Four servos stand in a cross round the axis of an underwater vehicle's tail, outputs pointing outward. Two equal plates, square to the axis, hold them between them. Design the plate.

- Each servo's ears lie in a plane 38 mm from the axis. The ear holes, 4.4 mm wide for M4 screws, form two pairs 49.5 mm apart along the axis; the two holes of a pair are 10 mm apart. One plate takes one pair from each servo.
- The servo cases are 40.5 mm long, between the plates, and reach in to 11.3 mm from the axis.
- Four M4 screws run along the axis through both plates and 41.5 mm spacers, at (±24, ±24) mm.
- The thruster's 6 mm cable and four thin servo leads pass through the middle. Each servo lead comes out of the aft end of its case, 15 mm from the axis.
- A servo gives 1.5 N·m at stall.
- The unit slides through a 126 mm bore.
- Dry air; 6 plates a year.

The ear planes settle the outline: a square of 76 mm has its four edges just where the servos sit, so each servo screws straight onto an edge and no brackets are needed.

Each edge gets two blind M4 threads, 10 mm apart, at mid-thickness. A plate 8 mm thick leaves 2 mm of metal on each side of them. It also fits the servos' pitch: 41.5 mm of spacer plus one thickness is 49.5. The cases then have 0.5 mm at each end.

The forces are small. A stalled servo pushes on each plate with 1.5 / 0.0495 = 30 N. Stiffness and true edges matter more, so I mill it from 6061 plate.

A 44 mm hole in the middle passes the cables, gives the servo leads room to turn where they come out of the cases, and still leaves about 5 mm to the ends of the threads. The corners are rounded to 12 mm and reach 49 mm from the axis, well inside the bore. The long screws get plain 4.5 mm holes.

The part in CadQuery (millimetres):

```python
"""Servo plate."""

import cadquery as cq

QUARTERS = (0, 90, 180, 270)
PITCH = {3: 0.5, 4: 0.7, 5: 0.8, 8: 1.25}
CLEAR = {3: 3.4, 4: 4.5, 5: 5.5, 8: 9}
BLIND = 9.2  # thread depth of the blind M4 holes
SERVO_HOLES = (49.5, 10)
FRAME_HALF = 38
FRAME_T = 8
FRAME_HOLE_R = 22
FRAME_SCREW = 24
FRAME_CORNER = 12


def tapped(d, depth=BLIND):
    """A blind thread below z = 0, with the core drill's run-out and point."""
    core, end = (d - PITCH[d]) / 2, depth + 1.6 * PITCH[d]
    return (
        cq.Workplane("XZ")
        .polyline([(0, 0.5), (d / 2, 0.5), (d / 2, -depth), (core, -depth), (core, -end), (0, -end - 0.6 * core)])
        .close()
        .revolve(360, (0, 0), (0, 1))
    )


FRAME_SCREWS = [(a * FRAME_SCREW, b * FRAME_SCREW) for a in (-1, 1) for b in (-1, 1)]

plate = (
    cq.Workplane("XY")
    .rect(2 * FRAME_HALF, 2 * FRAME_HALF)
    .extrude(FRAME_T)
    .edges("|Z")
    .fillet(FRAME_CORNER)
    .faces(">Z")
    .workplane(origin=(0, 0, FRAME_T))
    .hole(2 * FRAME_HOLE_R)
    .pushPoints(FRAME_SCREWS)
    .hole(CLEAR[4])
)

ear_thread = tapped(4).rotate((0, 0, 0), (1, 0, 0), -90)
for a in QUARTERS:
    for side in (-1, 1):
        plate = plate.cut(
            ear_thread.translate((side * SERVO_HOLES[1] / 2, FRAME_HALF, FRAME_T / 2)).rotate((0, 0, 0), (0, 0, 1), a)
        )

result = plate
```
